The ring finger of a robot hand ends in a thin metal core. Give it a soft tip that grips bottles and pens and can't be pulled off.

Measure v along the finger from its last joint, and u toward the palm. The core's blade is 5 mm thick and leaves the joint's block, which is 8.8 mm across, at v 6.8, where it reaches from u -4.4 to 3, with a 1.6 mm fillet on the palm side. It bends toward the palm: at v 19.8 it is 7.4 wide, centred on u 3.4, and it ends at v 35, 6.4 wide, centred on u 11.2. Two 3 mm holes go through it, at (u, v) 3.6, 19.8 and 8.5, 30.

The pad takes 8 N, pressing back at v 30.5, and the end takes knocks of up to 50 N. The neighbouring fingers allow 16 mm across, and the tip may reach to v 45. Indoor use, 200 a year.

A sleeve pulled over the core could creep off again, so the silicone is moulded round it. It flows through the two holes and joins up on both sides, which locks it without glue alone having to hold.

The tip follows the core's bend: it reaches v 39.5 and curves 14 mm toward the palm, so that the pad meets an object and not the nail side. The section is a full oval, about 13 mm wide and 14 mm deep. That leaves nearly 4 mm of silicone on each flank, 3 to 4 mm under the pad, and 4.5 mm from the core's end to the very tip, where a straight knock lands. Over the nail-side corner of the core's end it thins to under 2 mm, so a knock there is cushioned less.

A hardness of 50 Shore A lets the pad flatten on an object, while the blade close behind it carries the 8 N. The end is rounded like a fingertip, and the root stops square at the joint's block, where the mould can seal on metal.

The model, in build123d:

```python
"""Fingertip medium."""

import functools
import math
from bisect import bisect
from itertools import accumulate
from build123d import *

DISTAL_L = {"long": (48.5, 17), "medium": (39.5, 14), "short": (34.5, 11)}  # length, and how far the tip curves forward
CORNER_R = 1.6
TIP_START = 6.8
CORE_W, CORE_BACK, CORE_FRONT, CORE_TOE, KEY_D = 5, 4.4, 3, 7.8, 3


def polar(r, degrees):
    return r * math.cos(math.radians(degrees)), r * math.sin(math.radians(degrees))


SIDE = Plane((0, 0, 0), x_dir=(0, -1, 0), z_dir=(-1, 0, 0))  # a finger's (u, v)


def rounded(corners):
    """A face through corners (x, y, radius)."""
    with BuildSketch(mode=Mode.PRIVATE) as sketch:
        Polygon(*[corner[:2] for corner in corners], align=None)
        for x, y, radius in corners:
            if radius:
                fillet(sketch.vertices().sort_by_distance((x, y, 0))[0], radius)
    return sketch.sketch


@functools.cache
def oval(n, count):
    """Points at even steps round a unit oval; n is 2 for a circle, 4 for a well filled one."""
    fine = [tuple(math.copysign(abs(c) ** (2 / n), c) for c in polar(1, k / 2)) for k in range(721)]
    run = [0, *accumulate(math.dist(a, b) for a, b in zip(fine, fine[1:]))]
    spots = [(bisect(run, s) - 1, s) for s in (run[-1] * (k + 0.5) / count for k in range(count))]
    return [tuple(a + (b - a) * (s - run[i]) / (run[i + 1] - run[i]) for a, b in zip(fine[i], fine[i + 1])) for i, s in spots]


def between(rows, stations, s):
    """The row at s, on curves that pass through the given rows and never overshoot them."""
    rates = [[(v - u) / (t1 - t0) for u, v in zip(a, b)] for a, b, t0, t1 in zip(rows, rows[1:], stations, stations[1:])]
    slopes = [rates[0], *([2 * p * q / (p + q) if p * q > 0 else 0 for p, q in zip(a, b)] for a, b in zip(rates, rates[1:])), rates[-1]]
    k = min(max(bisect(stations, s) - 1, 0), len(rows) - 2)
    h = stations[k + 1] - stations[k]
    t = (s - stations[k]) / h
    return [(1 + 2 * t) * (1 - t) ** 2 * a + t * (1 - t) ** 2 * h * p + t * t * (3 - 2 * t) * b + t * t * (t - 1) * h * q for a, b, p, q in zip(rows[k], rows[k + 1], slopes[k], slopes[k + 1])]


def even(rows, count):
    """Rows at even steps: a loft through uneven sections bulges."""
    run = [0, *accumulate(math.dist(a[:5], b[:5]) for a, b in zip(rows, rows[1:]))]
    return [between(rows, run, run[-1] * k / (count - 1)) for k in range(count)]


def hoop(points):
    return Wire([Edge.make_spline([Vector(p) for p in points], periodic=True, parameters=list(range(len(points) + 1)))])


def tip_middle(size, v):
    """u of a distal segment's middle line."""
    length, curve = DISTAL_L[size]
    return 0.6 + curve * ((v - TIP_START) / (length - TIP_START)) ** 1.6


@functools.cache
def tip_body(size):
    length = DISTAL_L[size][0]
    rows = [(TIP_START, 6.1, 6.4), (TIP_START + 3, 6.7, 7), (length * 0.52, 6.4, 6.6), (length - 9, 6.5, 6.9)]  # v, half width, half depth
    rows += [(length - 7.5 + rise, 6.4 * out / 7.5, 6.8 * out / 7.5) for out, rise in (polar(7.5, angle) for angle in (20, 40, 58, 74, 86))]
    return Solid.make_loft([hoop([(wide * b, deep * a - tip_middle(size, v), v) for a, b in oval(2.25, 16)]) for v, wide, deep in even(rows, 30)])


def key_holes(size):
    """(u, v) of the holes that key the rubber to a distal core."""
    return [(tip_middle(size, v) - 0.2, v) for v in (DISTAL_L[size][0] * 0.5, DISTAL_L[size][0] - 9.5)]


def distal_blade(size):
    """The part of a distal core that the rubber is moulded round"""
    knee, end, toe = DISTAL_L[size][0] * 0.5, DISTAL_L[size][0] - 4.5, CORE_TOE - 2.55
    at_knee, at_end = tip_middle(size, knee) - 0.4, tip_middle(size, end) - 0.4
    with BuildPart(mode=Mode.PRIVATE) as blade:
        with BuildSketch(SIDE):
            add(rounded([(-CORE_BACK, TIP_START, 0), (-CORE_BACK, TIP_START - 1, 0), (toe, TIP_START - 1, 0), (toe, TIP_START, 0), (CORE_FRONT, TIP_START, CORNER_R),
                         (at_knee + 3.7, knee, 15), (at_end + 3.2, end, 2), (at_end - 3.2, end, 2), (at_knee - 3.7, knee, 20)]))
            with Locations(*key_holes(size)):
                Circle(KEY_D / 2, mode=Mode.SUBTRACT)
        extrude(amount=CORE_W / 2, both=True)
    return blade.part


size = "medium"

with BuildPart() as tip:
    add(tip_body(size))
    add(distal_blade(size), mode=Mode.SUBTRACT)

result = tip.part
```
